- Leads vacuum, vent gas or gauge pressure out through the side wall of a heated chamber at 250 °C.
- Datum: inner face of the 3 mm chamber wall. The wall has a 14.2 mm hole for the stub.
- It crosses 76 mm of insulation in a 25 mm hole.
- A sheet-metal partition begins 107 mm from the datum. The chamber slides in sideways past it, so the stub must end before it.
- The outer end takes a male R 3/8 taper fitting that screws in 10 mm, reached through the partition.
- Clear bore: at least 8 mm.
- The fitting's end should stay cool, and little heat may leak out.
- Vacuum-tight; solvent vapour inside.
- 1,500 a year, three to an oven.

Two ends with different jobs are joined by a neck that should carry as little heat as possible. The whole part is turned from stainless 304 bar, drilled from both ends, so the weld at the wall is its only one.

A 14 mm spigot fills the wall's thickness and locates the stub for welding. The neck is 16 mm outside with a 10 mm bore. Over its 75 mm, with 200 K across it, it leaks 0.016 × 123 × 200 / 75 = 5 W. At the outer end's full 24 mm it would leak about 16 W.

The last 22 mm swells to 24 mm, which leaves 3.7 mm of wall round the pipe thread and still passes the 25 mm hole. The thread is 13 mm deep for a fitting that enters 10.

The length is 104.5 mm, nearly 3 mm short of the partition.

CAD program (FreeCAD, mm):

```python
"""Stub. From the inside of the wall at z = 0 through the insulation; the thin neck keeps the heat in"""

import math
import FreeCAD as App
import Part
from FreeCAD import Vector

OVEN_W = 674
MID_X = OVEN_W / 2
CHAMBER = 457
WALL = 3
HALF = CHAMBER / 2
PIPE_D = 16.66
PIPE_DRILL, PIPE_TAPPED, PIPE_DRILLED = 15.25, 13, 17
STUB_END_X = 670
STUB_L, STUB_SPIGOT, STUB_BORE, STUB_BOSS = STUB_END_X - MID_X - HALF, 14, 10, 22
LEAD_IN, DRILL_POINT = 0.3, math.tan(math.radians(90 - 118 / 2))


def turned(*profile):
    """Revolves a profile of (r, z) about the z axis."""
    points = [Vector(r, 0, z) for r, z in profile]
    face = Part.Face(Part.makePolygon(points + points[:1]))
    return face.revolve(Vector(0, 0, 0), Vector(0, 0, 1), 360)


def pipe_socket(mouth, way, bore):
    """Profile of an Rp 3/8 socket, from its mouth in to the bore behind it."""
    r, core = PIPE_D / 2, PIPE_DRILL / 2
    steps = [(r + LEAD_IN, 0), (r, LEAD_IN), (r, PIPE_TAPPED), (core, PIPE_TAPPED)]
    steps += [(core, PIPE_DRILLED), (bore / 2, PIPE_DRILLED + (core - bore / 2) * DRILL_POINT)] if bore < PIPE_DRILL else []
    return [(r, mouth + way * depth) for r, depth in steps]


boss = STUB_L - STUB_BOSS
result = turned((STUB_BORE / 2, LEAD_IN), (STUB_BORE / 2 + LEAD_IN, 0), (STUB_SPIGOT / 2 - LEAD_IN, 0), (STUB_SPIGOT / 2, LEAD_IN), (STUB_SPIGOT / 2, WALL), (8, WALL), (8, boss - 4),
                (12, boss), (12, STUB_L - 0.5), (11.5, STUB_L), *pipe_socket(STUB_L, -1, STUB_BORE))

Part.show(result)
```
